- Holds the stator and front bearing of a small servo motor, and closes a greased gearbox.
- Datum: the gearbox's end face, z to the motor's rear.
- Gearbox: outside 62 mm, bore 50 mm, free to z = -9.5. Four M3 threads on a 56 mm circle at 0, 60, 180 and 240°. Long screws come from the rear, through this part.
- O-ring 47 x 1.5 mm between this part and that bore.
- Shaft seal 8 x 14 x 4 mm, ahead of the bearing.
- Bearing 8 x 19 x 6 mm, from z = -3.5 to 2.5.
- Stator: 50 mm across, core 8 mm long from z = 7.5. Windings, 46.8 mm across, stand 4 mm out in front; the core's bare rim is 1.6 mm wide.
- Steel end shield: 50 mm spigot, 2 mm long, its flange at z = 26.
- Torque 0.7 N m at peak; the windings' heat must get out.
- Per year: 360.

The rotor runs close inside the stator, so stator, bearing and seal need one axis. I turn the housing from 6061 and bore all three seats in one chucking. Aluminium also carries the heat away, through a 6 mm wall.

The stator is bonded in a 50.05 mm bore against a shoulder 1 mm wide, which touches only the core's bare rim. Ahead of it a 48 mm recess, 5 mm deep, gives the windings 0.6 mm at the side and 1 mm in front. The bond sees 700/25/(π x 50 x 8) = 0.02 MPa.

A 49.99 mm spigot, 9 mm long, centres the motor in the gearbox. Its groove, 47.6 mm across and 2 mm wide, squeezes the 1.5 mm O-ring by 0.3 mm. A cone behind the seal's seat leads the seal in.

Four 3.4 mm holes run the 26 mm length of the body, with about 1.3 mm of wall on each side.

CAD program (build123d, mm):

```python
"""Motor housing. z runs to the motor's rear, as in the brief, but the gearbox's end face lies at z = 66.5 here (GEAR_END), not at 0."""

import math
from collections import namedtuple
from build123d import *

UP = (0, 0, 1)
STANDING = (Align.CENTER, Align.CENTER, Align.MIN)
LEAD_IN = 0.4  # chamfer on seats, pilots and shaft ends
PITCH = {2: 0.4, 3: 0.5, 4: 0.7, 5: 0.8, 6: 1, 8: 1.25, 10: 1.5, 12: 1.5, 16: 1.5, 25: 1}
TAP_DRILL = {2: 1.6, 3: 2.5, 4: 3.3, 5: 4.2, 6: 5, 8: 6.8, 10: 8.5, 12: 10.5, 16: 14.5}
CLEARANCE = {2: 2.4, 3: 3.4, 4: 4.5, 5: 5.5, 6: 6.6, 8: 9}
COUNTERBORE = {2: 4.5, 3: 6.5, 4: 8, 6: 11, 8: 15}
REAM_STOCK = 0.2
REAM_RUN_OUT = 0.6
Holes = namedtuple("Holes", "kind d depth way spots through seat seat_d", defaults=(True, 0, 0))


def clearance(m, depth, way, spots, seat=0):
    """Holes that a screw M passes, counterbored if seat is given. They enter from the face that looks along way."""
    return Holes("drill", CLEARANCE[m], depth, way, spots, True, seat, COUNTERBORE[m] if seat else 0)


def pilot_hole(holes):
    """Diameter and depth of the drill that goes before the tap or reamer."""
    if holes.kind == "tap":
        return TAP_DRILL[holes.d], holes.depth + (0 if holes.through else 3 * PITCH[holes.d])
    if holes.kind == "ream":
        return round(holes.d - (REAM_STOCK if holes.d < 13 else 0.5), 1), holes.depth + (0 if holes.through else REAM_RUN_OUT)
    return holes.d, holes.depth


def drill(table):
    """Cuts a table of holes into the part that is being built."""
    for holes in table.values():
        with Locations(*[Plane(spot, z_dir=-Vector(holes.way)).location for spot in holes.spots]):
            for d, depth in {(holes.d, holes.depth), pilot_hole(holes), (holes.seat_d, holes.seat)}:
                if depth:
                    Cylinder(d / 2, depth, align=STANDING, mode=Mode.SUBTRACT)


def on(z, points):
    return [(x, y, z) for x, y in points]


def polar(r, angles):
    return [(r * math.cos(math.radians(a)), r * math.sin(math.radians(a))) for a in angles]


def corners(points, closed=True):
    """Points (x, y), (x, y, radius) or (x, y, -chamfer) as (x, y, radius of the arc that ends there, + to the left)."""
    path = []
    for k, (x, y, *size) in enumerate(points):
        if not size or not size[0] or (not closed and k in (0, len(points) - 1)):
            path.append((x, y, 0))
            continue
        here = Vector(x, y)
        back, ahead = ((Vector(*points[n % len(points)][:2]) - here).normalized() for n in (k - 1, k + 1))
        reach = size[0] / math.tan(math.radians(back.get_angle(ahead)) / 2) if size[0] > 0 else -size[0]
        start, end = here + back * reach, here + ahead * reach
        path += [(start.X, start.Y, 0), (end.X, end.Y, math.copysign(max(size[0], 0), ahead.cross(back).Z))]
    return path


def outline(points, plane=Plane.XY):
    """A closed sketch through rounded or chamfered corners."""
    path = corners(points)
    with BuildSketch(plane) as sketch:
        with BuildLine():
            for (*start, _), (*end, radius) in zip(path, path[1:] + path[:1]):
                if radius:
                    RadiusArc(tuple(start), tuple(end), -radius)
                elif math.dist(start, end) > 1e-6:
                    Line(tuple(start), tuple(end))
        make_face()
    return sketch.sketch


def oblong(x0, x1, y0, y1, r=0):
    return [(x0, y0, r), (x1, y0, r), (x1, y1, r), (x0, y1, r)]


def turn(profile, mode=Mode.ADD):
    """Revolves a profile of (radius, z) about z."""
    revolve(outline(profile, Plane.XZ), Axis.Z, mode=mode)


FRAMELESS_MOTOR_OD = 50  # stator's outer diameter
STRAIN_WAVE_CUP_OD = 50  # circular spline outer diameter, h7
STRAIN_WAVE_CUP_W = 6  # circular spline width
STRAIN_WAVE_CUP_L = 28.5  # length over all
STRAIN_WAVE_CUP_P = 4.0  # how far the input hub stands above the circular spline
DRIVE_D = 62
SEAL_W = 4
ROLLER_W = 8
ROLLER_Z = 14.5
ROLLER_BACK = ROLLER_Z + ROLLER_W
NUT_T = 5
NUT_ROOM = 1
SPLINE_D = STRAIN_WAVE_CUP_OD
SPLINE_W = STRAIN_WAVE_CUP_W
WAVE_L = SPLINE_W + STRAIN_WAVE_CUP_P
FLEX_L = STRAIN_WAVE_CUP_L - WAVE_L
FLEX_Z = ROLLER_BACK + NUT_T + NUT_ROOM  # the cup's boss lies on the output shaft's end face
SPLINE_Z = FLEX_Z + FLEX_L
GEAR_END = SPLINE_Z + 19.5
GEAR_FIT = 0.01
MOTOR_FRONT = SPLINE_Z + WAVE_L + 0.5
INPUT_SEAL_D, INPUT_SEAL_LIP_D, INPUT_SEAL_Z = 14, 12, MOTOR_FRONT + 1  # lip seal 8 x 14 x 4, which keeps the reducer's grease from motor and brake
BEARING_D = 19
BEARING_W = 6
BEARING_LIP_D = 16
FRONT_BEARING_Z = INPUT_SEAL_Z + SEAL_W + 0.5
MOTOR_FLOOR = FRONT_BEARING_Z + BEARING_W
STATOR_D = FRAMELESS_MOTOR_OD
STATOR_Z, STATOR_GLUE, STATOR_SHOULDER_D = MOTOR_FLOOR + 5, 0.05, 48
SHIELD_Z = STATOR_Z + 16.5
MOTOR_END = SHIELD_Z + 2
ORING_GROOVE_D = 47.6
ORING_GROOVE_W = 2
ORING_Z = MOTOR_FRONT + 2.3
TIE_CIRCLE = 56
TIE_ANGLES = (0, 60, 180, 240)
TIE_SCREWS = polar(TIE_CIRCLE / 2, TIE_ANGLES)
MOTOR_SPIGOT_R = (SPLINE_D - GEAR_FIT) / 2
MOTOR_OUTSIDE = [(MOTOR_SPIGOT_R, MOTOR_FRONT, -LEAD_IN), (MOTOR_SPIGOT_R, GEAR_END), (DRIVE_D / 2, GEAR_END, -LEAD_IN), (DRIVE_D / 2, MOTOR_END, -LEAD_IN)]
MOTOR_INSIDE = [((STATOR_D + STATOR_GLUE) / 2, MOTOR_END, -LEAD_IN), ((STATOR_D + STATOR_GLUE) / 2, STATOR_Z), (STATOR_SHOULDER_D / 2, STATOR_Z),
                (STATOR_SHOULDER_D / 2, MOTOR_FLOOR), (BEARING_D / 2, MOTOR_FLOOR, -LEAD_IN), (BEARING_D / 2, FRONT_BEARING_Z),
                (BEARING_LIP_D / 2, FRONT_BEARING_Z), (INPUT_SEAL_D / 2, FRONT_BEARING_Z - 1), (INPUT_SEAL_D / 2, INPUT_SEAL_Z),
                (INPUT_SEAL_LIP_D / 2, INPUT_SEAL_Z), (INPUT_SEAL_LIP_D / 2, MOTOR_FRONT)]
MOTOR_HOLES = {"ties": clearance(3, MOTOR_END - GEAR_END, UP, on(MOTOR_END, TIE_SCREWS))}

with BuildPart() as housing:
    turn(MOTOR_OUTSIDE + MOTOR_INSIDE)
    turn(oblong(ORING_GROOVE_D / 2, DRIVE_D / 2, ORING_Z - ORING_GROOVE_W / 2, ORING_Z + ORING_GROOVE_W / 2), Mode.SUBTRACT)
    drill(MOTOR_HOLES)

result = housing.part
```
